The kiosk rolls on four castors, and each needs a support that drops its mounting face below the base tray. Please design that support.

Take the centre of the castor's top plate as datum, z = 0 on its upper face. The plate is 104 mm square and 5 mm thick, with four 9 mm holes for M8 at ±42 mm both ways. The wheel stands 26 mm off the plate's centre, and swivels to any side. Its screws come from below and must be removable, since castors get replaced. The tray's flat underside lies at z = 40; the support is joined to it permanently, and nothing above the tray is reachable afterwards.

Loaded, the kiosk weighs 465 kg. Before it is levelled it can rock on two castors, and its weight isn't quite central, so allow 2800 N on one. Floors are mopped. We need 800 a year.

The part bridges 40 mm between castor and tray and must offer threads that no spanner can reach from above. A U of 5 mm S235, laser-cut and bent twice, does both: its floor lies on the castor and its two walls are welded to the tray.

The floor is 140 × 110 mm. That puts the middle of each wall 67.5 mm from the centre, 15.5 mm outside the castor's plate. With the wheel central, half the load on that lever would give 1400 × 15.5 = 21 700 N mm, on a section of 110 × 5² / 6 = 458 mm³: 47 MPa. But the wheel stands 26 mm to one side, so the load crowds toward one wall, or toward one end of both. Even all of it on half the length of one wall gives 2800 × 15.5 = 43400 N mm on 55 × 5² / 6 = 229 mm³: 189 MPa, under the 235 MPa at which S235 yields.

The four holes are 10.5 mm, for the collars of M8 weld nuts inside the U. A nut's corner reaches 50 mm from the centre and the bend, of 5 mm inside radius, starts at 60 mm, so the nuts sit flat. The open ends let the welding electrode in.

The model, in build123d:

```python
"""Castor stool."""

import math
from build123d import *

TRAY_Z = 135
CASTOR_HEIGHT = 95
CASTOR_HOLES = [(x, y) for x in (-42, 42) for y in (-42, 42)]
WELD_NUT = (10.5, 0.9)  # DIN 929 M8: the hole for its collar, and the collar's height


def disc(d, *centres):
    with BuildSketch() as sketch:
        with Locations(*(centres or [(0, 0)])):
            Circle(d / 2)
    return sketch.sketch


def rounded(corners, radii):
    """Lines through the corners, with an arc at each one that has a radius."""
    edges, start = [], corners[0]
    for before, corner, after, radius in zip(corners, corners[1:], corners[2:], radii):
        back, on = (before - corner).normalized(), (after - corner).normalized()
        half = math.acos(back.dot(on)) / 2
        enter, leave = corner + back * radius / math.tan(half), corner + on * radius / math.tan(half)
        if (enter - start).length > 1e-6:
            edges.append(Edge.make_line(start, enter))
        if radius:
            edges.append(Edge.make_three_point_arc(enter, corner + (back + on).normalized() * (radius / math.sin(half) - radius), leave))
        start = leave
    return edges + [Edge.make_line(start, corners[-1])]


def strip(thickness, *points):
    """The section of a bent sheet. It lies left of the line through the points; a third number is a bend's inside radius."""
    near = [Vector(*p[:2]) for p in points]
    ways = [(b - a).normalized() for a, b in zip(near, near[1:])]
    lefts = [Vector(-w.Y, w.X) for w in (ways[0], *ways, ways[-1])]
    far = [p + (a + b) * thickness / (1 + a.dot(b)) for p, a, b in zip(near, lefts, lefts[1:])]
    bends = [(p[2], a.cross(b).Z > 0) for p, a, b in zip(points[1:-1], ways, ways[1:])]
    sides = rounded(near, [r + thickness * left for r, left in bends]) + rounded(far, [r + thickness * (not left) for r, left in bends])
    return Face(Wire(sides + [Edge.make_line(near[0], far[0]), Edge.make_line(near[-1], far[-1])]))


ALONG_Y = Plane.XZ  # sketches in x and z; its normal is -y
ALONG_X = Plane.YZ  # sketches in y and z


def pad(sketch, start, end, plane=Plane.XY, mode=Mode.ADD):
    """Extrudes a sketch between two coordinates along x, y or z, whichever is square to the plane."""
    way = plane.z_dir * (-1 if plane is ALONG_Y else 1)
    extrude((Pos(way * start) * plane.location * sketch).faces(), amount=end - start, dir=way, mode=mode)


def cut(sketch, start, end, plane=Plane.XY):
    pad(sketch, start, end, plane, Mode.SUBTRACT)


with BuildPart() as stool:
    pad(strip(5, (-70, TRAY_Z - CASTOR_HEIGHT), (-70, 0, 5), (70, 0, 5), (70, TRAY_Z - CASTOR_HEIGHT)), -55, 55, ALONG_X)
    cut(disc(WELD_NUT[0], *CASTOR_HOLES), 0, 5)

result = stool.part
```
